- The hollow beam between a robot's roll drive and its wrist.
- Datum: the drive hub's front face, square to the roll axis. The hub is Ø169 mm, with a centring bore Ø110 x 4. A bearing, 47 outside, ends 4 below its face and must be held in.
- The wrist's rear face is 555 ahead: Ø130, with a bore Ø62 in which a bearing ends 5 below the face and must also be held.
- A Ø40 tube turns inside at 3,200 rpm, from 10 ahead of the datum almost to the wrist. It is pushed in from the wrist's end and must find a spline at the hub, whose tip stands 40 ahead of the datum. A Ø18 shaft inside the tube reaches out past its end, and enters the spline's Ø20 bore first.
- Load: 0.95 kN, 400 beyond the wrist's face, three times that in a hard stop; torque 800 N m.
- Customers fix hoses and small tools along one side, on M8.
- Every kilogram loads the shoulder. Coolant spray. 400 a year.

The beam must be light, stiff and hollow, with a flange at each end. I sand cast it lying down, round one core, in A356 treated to T6. Each end is then milled standing up.

Over most of its length it is Ø97 with a Ø76 bore. That section has a modulus of 56,000 mm³. At its hub end the moment is 0.95 x 0.83 = 0.79 kN m, or 14 MPa, and 42 MPa in a hard stop.

Near the wrist it narrows to about Ø80, so that M8 x 40 screws can be brought in behind the flange. Eight hold each end, on hardened washers, and one dowel in a slot sets the angle.

The spigots, Ø110 and Ø62, stop 0.2 short of the bearings they keep in, so the flanges seat first. At the hub the bore closes to Ø44. That holds the bearing's ring and clears the Ø40 tube by 2 a side. It comes too late to steer the tube: it starts 24 ahead of the datum, and the spline's tip stands at 40. The Ø18 shaft does that, with 1 of play a side in the spline's bore, so that the tube's Ø36 mouth passes over the spline's Ø24.5 tip. Cast pads carry three M8 threads.

The part in FreeCAD (millimetres):

```python
"""Forearm. x runs along the roll axis toward the wrist, and the datum, the hub's front face, is at x = 252."""

import math

import FreeCAD as App
import Part
from FreeCAD import Vector

FOREARM_L = 970  # from x = 0 to the wrist's centre
STOCK = 3  # on cast faces that are machined
LEAD = 0.5  # lead-in chamfers
WIDE_PLAY = 0.1  # of a spigot over 50 across
END_PLAY = 0.2  # of a spigot that keeps a bearing in, so that its flange seats first
DOWEL = (8, 20)
DOWEL_SLOT = 2  # longer than wide: a dowel that only clocks a piece enters a slot, which takes up what its distance scatters
M8_CORE, M8_CLEARANCE = 6.8, 9
X, Y, Z = Vector(1, 0, 0), Vector(0, 1, 0), Vector(0, 0, 1)


def polar(radius, degrees):
    return radius * math.cos(math.radians(degrees)), radius * math.sin(math.radians(degrees))


def circle_of(count, diameter):
    return [polar(diameter / 2, 180 / count + 360 * k / count) for k in range(count)]


HUB_X, ROOT_X, ROOT_D, ROOT_SPIGOT, JOINT_X = (217, 252), 272, 169, (110, 4), FOREARM_L - 163
FOREARM_SIDE = [(56, ROOT_X), (53, 352), (48.5, 378), (48.5, 694), (39.5, 757), (45, 783)]  # radius and x
ROOT_STEP = (66, 280)  # radius and x
JOINT_D, JOINT_BACK = 130, (46.5, 786)  # the flange at the wrist; its back is flat for the screws' heads
FOREARM_BORE = [(19, HUB_X[1] - 12), (19, ROOT_X), (43, 300), (38, 380), (38, 690), (29, 757), (27, 785), (27, JOINT_X + 12)]
ROOT_BORE = (44, 280)  # diameter, and x where the cutter stops; milled, so that it keeps the hub's bearing in and clears the Ø40 tube
FOREARM_PADS, PAD_Y = [(413, 38), (620, 69)], -62  # x and length; 38 high
FOREARM_LUG, FOREARM_LUG_Y = (609, 631, 28, 48), -48
FOREARM_HOLES = [(413, 0), (604, 0), (636, 0)]  # x and z
THREAD_DEPTH, DRILL_DEPTH = 12, 15
ROOT_CIRCLE, JOINT_CIRCLE = 151, 110
NECK_BEARING = (40, 62, 12)
NECK_SPIGOT_L = 5


def outline(corners, radii=None):
    """A closed wire through the corners; radii lists a rounding for each corner."""
    count = len(corners)
    entries, exits, arcs = [], [], []
    for i, corner in enumerate(corners):
        r = radii[i] if radii else 0
        if not r:
            entries.append(corner)
            exits.append(corner)
            arcs.append(None)
            continue
        back = (corners[i - 1] - corner).normalize()
        ahead = (corners[(i + 1) % count] - corner).normalize()
        half = back.getAngle(ahead) / 2
        inward = (back + ahead).normalize()
        start = corner + back * (r / math.tan(half))
        end = corner + ahead * (r / math.tan(half))
        middle = corner + inward * (r / math.sin(half) - r)
        entries.append(start)
        exits.append(end)
        arcs.append(Part.Arc(start, middle, end).toShape())
    edges = []
    for i in range(count):
        if arcs[i]:
            edges.append(arcs[i])
        edges.append(Part.LineSegment(exits[i], entries[(i + 1) % count]).toShape())
    return Part.Wire(edges)


def oblong(u0, u1, v0, v1, y, radius):
    """A rectangle in x and z at a level of y, with round corners."""
    return outline([Vector(u0, y, v0), Vector(u1, y, v0), Vector(u1, y, v1), Vector(u0, y, v1)], [radius] * 4)


def slot(centre, along, across, length, width):
    s, r = (length - width) / 2, width / 2
    a, b = centre - along * s + across * r, centre + along * s + across * r
    c, d = centre + along * s - across * r, centre - along * s - across * r
    return Part.Wire([
        Part.LineSegment(a, b).toShape(),
        Part.Arc(b, centre + along * (s + r), c).toShape(),
        Part.LineSegment(c, d).toShape(),
        Part.Arc(d, centre - along * (s + r), a).toShape(),
    ])


def turned(section, level=0, way=1, radii=None):
    """Revolves a half section of (radius, height) corners about the x axis; heights count from a level, along +x or -x."""
    wire = outline([Vector(level + way * h, r, 0) for r, h in section], radii)
    return Part.Face(wire).revolve(Vector(0, 0, 0), X, 360)


def forearm_outside():
    start, end = HUB_X[1] - ROOT_SPIGOT[1] - STOCK, JOINT_X + NECK_SPIGOT_L + STOCK
    body = turned([(0, ROOT_X), *FOREARM_SIDE, (0, FOREARM_SIDE[-1][1])], radii=[0, 0, 20, 20, 20, 20, 0, 0])
    r, step = ROOT_STEP
    root = turned([(0, start), (ROOT_D / 2, start), (ROOT_D / 2, ROOT_X + 2), (r, ROOT_X + 6), (r, step), (50, step + 5), (0, step + 5)])
    joint = turned([(0, 778), (42, 778), (JOINT_D / 2, JOINT_BACK[1] - 2), (JOINT_D / 2, end), (0, end)])
    outside = body.multiFuse([root, joint]).removeSplitter()

    pad_start = -38
    height = pad_start - PAD_Y
    inset = height * math.tan(math.radians(3))
    for x, length in FOREARM_PADS:
        if length + 2 > 40:
            pad = Part.makeLoft([
                slot(Vector(x, pad_start, 0), X, Z, length + 2, 40),
                slot(Vector(x, PAD_Y, 0), X, Z, length + 2 - 2 * inset, 40 - 2 * inset),
            ], True, True)
        else:
            pad = Part.makeCone(20, 20 - inset, height, Vector(x, pad_start, 0), -Y)
        outside = outside.fuse(pad)

    lug_start = -5
    inset = (lug_start - FOREARM_LUG_Y) * math.tan(math.radians(2))
    u0, u1, v0, v1 = FOREARM_LUG
    lug = Part.makeLoft([
        oblong(u0, u1, v0, v1, lug_start, 2),
        oblong(u0 + inset, u1 - inset, v0 + inset, v1 - inset, FOREARM_LUG_Y, 2 - inset),
    ], True, True)
    return outside.fuse(lug).removeSplitter()


def forearm_core():
    return turned([(0, FOREARM_BORE[0][1]), *FOREARM_BORE, (0, FOREARM_BORE[-1][1])])


forearm = forearm_outside().cut(forearm_core())

for way, face, diameter, length in ((-1, HUB_X[1], ROOT_SPIGOT[0], ROOT_SPIGOT[1] - END_PLAY), (1, JOINT_X, NECK_BEARING[1], NECK_SPIGOT_L - END_PLAY)):
    r = (diameter - WIDE_PLAY) / 2
    forearm = forearm.cut(turned([(r, 0), (100, 0), (100, 20), (0, 20), (0, length), (r - LEAD, length), (r, length - LEAD)], face, way))
for way, (r, back) in ((1, (ROOT_STEP[0] + 0.5, ROOT_X)), (-1, JOINT_BACK)):
    forearm = forearm.cut(turned([(r, 0), (JOINT_D, 0), (JOINT_D, 10), (r, 10)], back, way))
forearm = forearm.cut(Part.makeCylinder(ROOT_BORE[0] / 2, ROOT_BORE[1] - HUB_X[0], Vector(HUB_X[0], 0, 0), X))

# each slot takes half of a dowel, and points at the spigot that locates the piece
for way, face, diameter in ((1, HUB_X[1], ROOT_CIRCLE), (-1, JOINT_X, JOINT_CIRCLE)):
    mouth = slot(Vector(face, 0, diameter / 2), Z, Y, DOWEL[0] + DOWEL_SLOT, DOWEL[0])
    forearm = forearm.cut(Part.Face(mouth).extrude(X * (way * (DOWEL[1] / 2 + 1))))

# clearance holes of the flanges' screws
for start, end, diameter in ((HUB_X[1], ROOT_X, ROOT_CIRCLE), (JOINT_BACK[1], JOINT_X, JOINT_CIRCLE)):
    for y, z in circle_of(8, diameter):
        forearm = forearm.cut(Part.makeCylinder(M8_CLEARANCE / 2, end - start, Vector(start, y, z), X))

# tapped holes in the pads
for x, z in FOREARM_HOLES:
    forearm = forearm.cut(Part.makeCylinder(8 / 2, THREAD_DEPTH, Vector(x, PAD_Y, z), Y))
    forearm = forearm.cut(Part.makeCylinder(M8_CORE / 2, DRILL_DEPTH, Vector(x, PAD_Y, z), Y))

result = forearm.removeSplitter()
Part.show(result)
```
